- This piece joins a toy rabbit's head to its body.
- Datum: the body's middle plane, and the height of the hip axis (y = 0, up positive).
- Body: two upright plates, 3 mm thick, inner faces 18.8 mm apart. Each has a slot 2.9 mm wide, open at the top and ending at y 1.5.
- Head: 12 mm thick, on the middle plane. It comes down from above, and its own 3.15 mm slot ends at y 8.
- Load: a 10 N sideways knock on an ear tip at y 68.5.
- Assembled by pupils with white glue at hand; indoor use.
- Yearly need: 1,500.

The neighbours' slots fix a 3 mm sheet. Laser-cut MDF fits them and makes all three joints in one flat piece.

Two slots from below, centred 10.9 mm either side, drop over the body plates and stop at y 1.5. They are 2.9 mm wide, so friction holds the plate. From above, a notch down to y 8 takes the head. It is 12.15 mm wide, because the head's thickness varies and glue fills the play.

A sideways knock tries to spread the notch. The plate is therefore 35 mm wide, which leaves 11.4 mm of wood on each side of it. The narrowest place between head and body, from the notch's corner to the end of a body slot, is 7.3 mm. I would test that place first with the 10 N knock. The outline is 28 mm high with 2.5 mm corners.

CAD program (CadQuery, mm):

```python
"""Neck plate."""

import cadquery as cq

SHEET = 3  # the pieces are cut free, without the bridges that keep them in the kit's sheet
GRIP = 0.1  # friction slots are this much tight; the sheet is measured for each batch
GLUE_PLAY = 0.15  # glued slots are this much wider
LEAD_IN = 0.4  # radius at a slot's mouth
GEARBOX_WIDTH = 18.8
PLATE_IN = GEARBOX_WIDTH / 2
NECK_WIDTH, NECK_BOTTOM, NECK_TOP, NECK_CORNER = 35, -10, 18, 2.5
NECK_LAP_Y, HEAD_LAP_Y = 1.5, 8  # where its slots meet those of the side plates and of the head
HEAD_LAYERS = 4

x = PLATE_IN + SHEET / 2
side_slots = (
    cq.Workplane("XY")
    .pushPoints([(side * x, NECK_BOTTOM) for side in (1, -1)])
    .box(SHEET - GRIP, NECK_LAP_Y - NECK_BOTTOM, SHEET, centered=(True, False, False))
)
head_slot = cq.Workplane("XY", origin=(0, HEAD_LAP_Y, 0)).box(
    HEAD_LAYERS * SHEET + GLUE_PLAY, NECK_TOP - HEAD_LAP_Y, SHEET, centered=(True, False, False)
)

plate = (
    cq.Workplane("XY", origin=(0, NECK_BOTTOM, 0))
    .box(NECK_WIDTH, NECK_TOP - NECK_BOTTOM, SHEET, centered=(True, False, False))
    .cut(side_slots)
    .cut(head_slot)
    # the corners of the slots' mouths
    .edges("(|Z and (<Y or >Y)) and (not (<X or >X))")
    .fillet(LEAD_IN)
    # the plate's own corners
    .edges("|Z and (<X or >X)")
    .fillet(NECK_CORNER)
)

result = plate
```
